The thrust of a lifting screw, 9,000 N at its peak, enters a steel column through this part at the column's lower end. The column is a 140 mm square tube with a 6 mm wall and 12 mm outer corners, centred on the screw. A ball nut comes up from below: its body is Ø50, its flange Ø80 and 12 thick, with six M8 × 30 screws on a Ø65 circle and a 1 mm shim under the flange at each. The nut must be free to shift slightly as it is set parallel to the guide rails. A carriage plate will lie flat against one side of the column and of this part. It works indoors in a closed cabinet, and 200 are needed annually.

S235 plate welds to the steel column and is cheap at this thickness. The outline and the middle hole are cut by laser; the screw holes are drilled and tapped.

The plate is 140 mm square with 12 mm corners, exactly the tube's outline. If it stood proud, the carriage plate couldn't lie flat across both.

It is 20 mm thick. The M8 screws then find 17 mm of thread past flange and shim. As a rough figure, 9,000 N on a lever of 31.5 mm over the 156 mm of metal left between the screw holes gives 27 MPa. The edge of the middle hole bears somewhat more, but S235 of this thickness yields only at 225 MPa.

The hole is Ø51 for a Ø50 nut. That leaves 0.5 mm all round, so the nut can follow the screw, and the shims take up the angle. No machined seat is needed.

The model, in CadQuery:

```python
"""Nut plate."""

import cadquery as cq

COLUMN = 140
NUT_PLATE = 20
BALL_NUT = dict(d=50, circle=65)

thickness = NUT_PLATE
radius = 12

result = (
    cq.Workplane("XY")
    .rect(COLUMN, COLUMN)
    .extrude(thickness)
    .edges("|Z")
    .fillet(radius)
    .cut(cq.Workplane("XY").circle((BALL_NUT["d"] + 1) / 2).extrude(thickness))
    .cut(
        cq.Workplane("XY")
        .polarArray(BALL_NUT["circle"] / 2, 0, 360, 6)
        .circle(8 / 2)
        .extrude(thickness)
    )
)
```
